- Second-stage wheel of a miniature servo. It must reach over a fixed post to join the pinion that it drives.
- Heights from the gear deck, in mm:
  - driving pinion, 1.2 to 2.9: 11 teeth, module 0.3, 20°, shift +0.4, axis 9 away
  - a wheel below, top at 1.2
  - post on this wheel's own axis, Ø6.8, top at 4.45
  - a Ø6.4 pinion, 9 away, from 2.95 up
  - a large wheel overhead, underside at 6.15
- The driven pinion's end is a ring of hard steel stub teeth, 3.54 across, from 4.5 to a shoulder at 5.85. It enters from above.
- Torque at stall 0.08 N m; speed unloaded about 960 rpm; greased.
- Yearly need: 200,000.

The post blocks the middle and the neighbouring pinion blocks the space above the rim, so a flat disc cannot reach the driven pinion. The wheel becomes a hat: a rim 1.1 mm thick at the bottom, and a crown 9.4 mm across and 4.3 mm high in all. The 7.5 mm hollow clears the post by 0.35 mm a side, and the rim stays 0.3 mm below the pinion that passes over it.

Nine millimetres at module 0.3 gives 49 teeth, with a shift of −0.4. The tooth force is 11 N, roughly 85 MPa at the root, which brass carries. Brass also turns and hobs quickly.

The crown's roof is 1.3 mm thick with a 3.5 mm bore. The hard stubs press in by 0.04 mm and bite like a knurl. A 0.15 mm chamfer starts them. Wear under repeated stalls is to be tested.

CAD program (CadQuery, mm):

```python
"""Second wheel. Its underside is z = 0, 1.55 above the gear deck; WHEEL_2_Z and HAT_Z count from 13.2 below the deck."""

import math
import cadquery as cq

WHEEL_2 = (0.3, 49, -0.4, 0.03)
PRESSURE_ANGLE = 20


def tip_d(gear):
    module, teeth, shift, _ = gear
    return module * (teeth + 2 + 2 * shift)


def root_d(gear):
    return tip_d(gear) - 4.5 * gear[0]


WHEEL_2_Z = (14.75, 15.85)
SMALL_SEAT_D = 3.5
LEAD_IN = 0.15
HAT_D, HAT_BORE, HAT_CHAMFER, HAT_Z = 9.4, 7.5, 0.3, (17.75, 19.05)  # crown of the second wheel


def height(span):
    return span[1] - span[0]


def teeth_profile(gear):
    """Involute teeth, the first tooth on +x."""
    module, teeth, shift, backlash = gear
    pressure = math.radians(PRESSURE_ANGLE)
    base, root, tip = module * teeth / 2 * math.cos(pressure), root_d(gear) / 2, tip_d(gear) / 2
    at_pitch = (math.pi / 2 + 2 * shift * math.tan(pressure) - backlash / module) / teeth

    def half_tooth(r):
        roll = math.acos(min(base / r, 1))
        return at_pitch + (math.tan(pressure) - pressure) - (math.tan(roll) - roll)

    def point(tooth, r, angle):
        turn = angle + 2 * math.pi * tooth / teeth
        return r * math.cos(turn), r * math.sin(turn)

    flank = [(r, half_tooth(r)) for r in (base, 0.6 * base + 0.4 * tip, tip)]
    half_foot = half_tooth(base)
    profile = cq.Workplane("XY").moveTo(*point(0, root, -half_foot))
    for k in range(teeth):
        rising, falling = ([point(k, r, side * a) for r, a in flank] for side in (-1, 1))
        profile = (
            profile.lineTo(*rising[0])
            .threePointArc(rising[1], rising[2])
            .threePointArc(point(k, tip, 0), falling[2])
            .threePointArc(falling[1], falling[0])
            .lineTo(*point(k, root, half_foot))
            .lineTo(*point(k + 1, root, -half_foot))
        )
    return profile.close()


hollow, top = (z - WHEEL_2_Z[0] for z in HAT_Z)
hat = cq.Workplane("XY").circle(HAT_D / 2).extrude(top).faces(">Z").edges().chamfer(HAT_CHAMFER)
wheel = (
    teeth_profile(WHEEL_2)
    .extrude(height(WHEEL_2_Z))
    .union(hat)
    .cut(cq.Workplane("XY").circle(HAT_BORE / 2).extrude(hollow))
    .cut(cq.Workplane("XY").circle(SMALL_SEAT_D / 2).extrude(top))
    .faces(">Z")
    .edges(cq.selectors.RadiusNthSelector(0))
    .chamfer(LEAD_IN)
)

result = wheel
```
